- Closes one end of the lower half of a carrying case for a heavy metal sample. 400 a year.
- Datum: the middle of the rim's sealing face, x along the wall, y downward.
- Long walls: their inner faces stand at x = ±72.4 mm.
- Rim: a slot 6.6 mm wide, from y = 2.5 to 12 mm. It must also take a 0.3 mm aluminium facing on the panel's outside.
- Floor: 6 mm thick, meets the inner face at y = 110.4 to 116.4 mm. An edge trim closes the corner at y = 116.7 mm.
- 3 mm rivets pass through at (±56, 8) for the rim's corner pieces and (±64, 102) for the corner caps. These fittings shift slightly with the thickness of the walls.
- Load: with the case stood on end, the contents press on the inner face through foam. Allow the whole loaded weight, 100 N.
- Car boots and light showers; the outer face and all edges are covered.

The panel has to be stiff, light and easy to join on all four edges. I chose 6 mm plywood. Aluminium sheet of similar mass would be 1.5 mm thick and have only (1.5/6)³ x 70/7 = 0.16 of the bending stiffness. Plywood also gives the floor and long walls a surface to glue to.

With its facing the wall is 6.3 mm thick, which leaves 0.3 mm in the rim's slot for glue and a thick sheet.

The outline is a plain rectangle, 144.8 x 114.2 mm. It fits between the long walls and runs from the slot's floor to the edge trim.

Treated as a strip held at its two sides, with 100 N in the middle, it sees 100 x 144.8/4 / (114.2 x 6²/6) = 5.3 MPa, which is low for plywood.

A router cuts the outline and four 3.8 mm holes. They leave 0.4 mm all round a 3 mm rivet, so the rivets can follow the fittings.

CAD program (CadQuery, mm):

```python
"""Base end panel. Here y runs upward from the rim's sealing face, so the brief's y values are negative."""

import cadquery as cq

CASE_W = 160
BASE_DEPTH = 118
PLY_T, FACING_T, SKIN = 6, 0.3, 1.3  # plywood, its aluminium facing, and the wall of rims and trims
PANEL_T = PLY_T + FACING_T
INSET = SKIN + PANEL_T
INNER_W = CASE_W - 2 * INSET
BASE_WEB = 2.5
CAP_RIVET = 16
RIM_RIVET = 8
EAR_RIVET = 24
PANEL_HOLE = 3.8  # lets the rivets follow the fittings' holes on the thickest plywood


def pair(x, y):
    return [(-x, y), (x, y)]


def ear_holes(wall):
    return pair(wall / 2 - EAR_RIVET, -RIM_RIVET)


def cap_holes(wall, depth):
    return pair(wall / 2 - CAP_RIVET, CAP_RIVET - depth)


def wall_panel(length, depth, web, thickness, holes):
    return (
        cq.Workplane("XY", origin=(0, SKIN - depth, 0))
        .box(length, depth - SKIN - web, thickness, centered=(True, False, False))
        .faces(">Z")
        .workplane(origin=(0, 0, 0))
        .pushPoints(holes)
        .hole(PANEL_HOLE)
    )


result = wall_panel(
    INNER_W, BASE_DEPTH, BASE_WEB, PLY_T, ear_holes(CASE_W) + cap_holes(CASE_W, BASE_DEPTH)
)
```
